A painting robot's wrist fork is open on both sides, and the same part closes each: 600 a year for 300 robots. The datum is the bend axis on the fork's side face, with x along the forearm toward the tool and z across. The face's outline runs through (−314, ±39), (−281, ±58), (36, ±58) and (67, ±17), with rounded corners. It carries a 1 mm rubber gasket on a rim about 15 mm wide, and M5 threads for 16 mm screws at x = −275, −173, −71 and 31, z = ±50. Belt pulleys on one side, and a connector and moving leads on the other, stand up to 15 mm out of the face, within 38 mm of the centre line. As the wrist bends, the last bend of the leads swings with it, out to 47 mm from the bend axis. The wrist is knocked, sprayed and hosed down, and the covers come off for service. Mass counts here, at the end of a two-metre arm.

Outline and screws are symmetrical about the forearm's line, so one shape turned over serves both sides. It is sand-cast in A356 over one core, faced, milled at its notches, drilled and painted. Aluminium and a 4 mm wall keep the arm's end light, yet stand a knock.

The cover rises 21 mm from its joint. With the gasket, its inner roof lies 1 + 21 − 4 = 18 mm off the fork, 3 mm beyond pulleys and leads. The walls roll inward toward the crown, so nothing sharp leads the wrist into an obstacle. The outline follows the fork's and is nearly flush with it.

The heads of the eight screws sit low, on 7 mm of metal, in notches open to the rim. Pillars inside, 20 mm across at the joint, leave 4 mm of wall round each notch, but only 2.9 mm where it widens toward the rim. They clear the swing of the leads by 1 mm.

The part in FreeCAD (millimetres):

```python
"""Wrist cover, drawn in its place on one side of the fork: the bend axis is at x = 1093, the fork's face at y = -74, and the cover rises from y = -75 toward -y."""

import math
import FreeCAD as App
import Part
from FreeCAD import Vector

STOCK = 3
GASKET = 1  # drawn as cut; the screws squeeze it by a tenth to a fifth
CLEARANCE, COUNTERBORE = 5.5, 10  # M5
FORK_SIDE = [(778, -40, 10), (812, -59, 12), (1130, -59, 22), (1161, -17, 30), (1161, 17, 30), (1130, 59, 22), (812, 59, 12), (778, 40, 10)]
FORK_Y = 74
WRIST_COVER_HIGH = 21
WRIST_COVER_WALL = 4
WRIST_COVER_DRAW = 14  # how far its walls would roll in over a full quarter turn; they stop at 72 degrees, after 0.69 of it
WRIST_COVER_PILLAR = 20
WRIST_SCREWS_X, WRIST_SCREWS_Z = (818, 920, 1022, 1124), 50
SCREW_GRIP = 8
JOINT_Y = -FORK_Y - GASKET
SEAT_Y = -FORK_Y - SCREW_GRIP
Y = Vector(0, 1, 0)


def legs(corners):
    """Each corner with its radius, and the directions in which the outline comes and goes."""
    points = [Vector(x, 0, z) for x, z, radius in corners]
    for k, corner in enumerate(corners):
        come = (points[k] - points[k - 1]).normalize()
        go = (points[(k + 1) % len(points)] - points[k]).normalize()
        yield points[k], corner[2], come, go


def inset(corners, by, least=0):
    """An outline moved inward all round; rounded corners keep at least that radius."""
    moved = []
    for point, radius, come, go in legs(corners):
        point = point + (come + go).cross(Y) * (by / (1 + come.dot(go)))
        moved.append((point.x, point.z, max(radius - by, least)))
    return moved


def outline(corners, y):
    """A wire across the y axis, through corners (x, z, radius)."""
    bends = []
    for point, radius, come, go in legs(corners):
        half = come.getAngle(go) / 2
        reach = radius * math.tan(half)
        crown = (go - come).normalize() * (radius / math.cos(half) - radius)
        bends.append([p + Y * y for p in (point - come * reach, point + crown, point + go * reach)])
    edges = []
    for before, (start, middle, end) in zip(bends[-1:] + bends, bends):
        edges.append(Part.LineSegment(before[2], start).toShape())
        edges.append(Part.Arc(start, middle, end).toShape())
    return Part.Wire(edges)


def hull(a, a_radius, b, b_radius):
    """A taut band round two circles across the y axis."""
    along = b - a
    lean = (a_radius - b_radius) / along.Length
    along.normalize()
    across = along.cross(Y) * math.sqrt(1 - lean ** 2)
    left, right = along * lean + across, along * lean - across
    return Part.Wire([
        Part.LineSegment(a + left * a_radius, b + left * b_radius).toShape(),
        Part.Arc(b + left * b_radius, b + along * b_radius, b + right * b_radius).toShape(),
        Part.LineSegment(b + right * b_radius, a + right * a_radius).toShape(),
        Part.Arc(a + right * a_radius, a - along * a_radius, a + left * a_radius).toShape(),
    ])


def dome(corners, wall):
    """Drafted walls that roll over into a flat top; with a wall, the room under them."""
    high, draw = WRIST_COVER_HIGH - wall, WRIST_COVER_DRAW - wall / 2
    corners = inset(corners, 1.1 * wall, 5)
    angles = [math.radians(angle) for angle in (18, 36, 54, 72)]
    rows = [(-STOCK, -0.2)] + [(high * math.sin(a) / math.sin(angles[-1]), 0.04 * high * math.sin(a) + draw * (1 - math.cos(a))) for a in angles]
    return Part.makeLoft([outline(inset(corners, less, 5), JOINT_Y - level) for level, less in rows], True, False, False, 8)


corners = inset(FORK_SIDE, 1.2)
spots = [(x, z) for x in WRIST_SCREWS_X for z in (-WRIST_SCREWS_Z, WRIST_SCREWS_Z)]

# The room, with a pillar left at each screw
pillar_radius = (WRIST_COVER_PILLAR + 0.07 * WRIST_COVER_HIGH) / 2
pillar_high = WRIST_COVER_HIGH + STOCK + 2
pillar_end = pillar_radius - pillar_high * math.tan(math.radians(2))
pillars = [Part.makeCone(pillar_radius, pillar_end, pillar_high, Vector(x, JOINT_Y - WRIST_COVER_HIGH, z), Y) for x, z in spots]
room = dome(corners, WRIST_COVER_WALL).cut(pillars)

# The joint face, and a notch and a clearance hole at each screw
cuts = [Part.makeBox(400, STOCK + 3, 130, Vector(770, JOINT_Y, -65))]
rim, radius = outline(corners, SEAT_Y), COUNTERBORE / 2 + 1.2
for x, z in spots:
    spot = Vector(x, SEAT_Y, z)
    mouth = rim.distToShape(Part.Vertex(spot))[1][0][0]
    notch = Part.Face(hull(spot, radius, mouth, radius + 2))
    cuts.append(notch.extrude(Y * -(WRIST_COVER_HIGH + 2 - SCREW_GRIP)))
    cuts.append(Part.makeCylinder(CLEARANCE / 2, SCREW_GRIP + 0.5, spot, Y))

result = dome(corners, 0).cut(room).cut(cuts).removeSplitter()
Part.show(result)
```
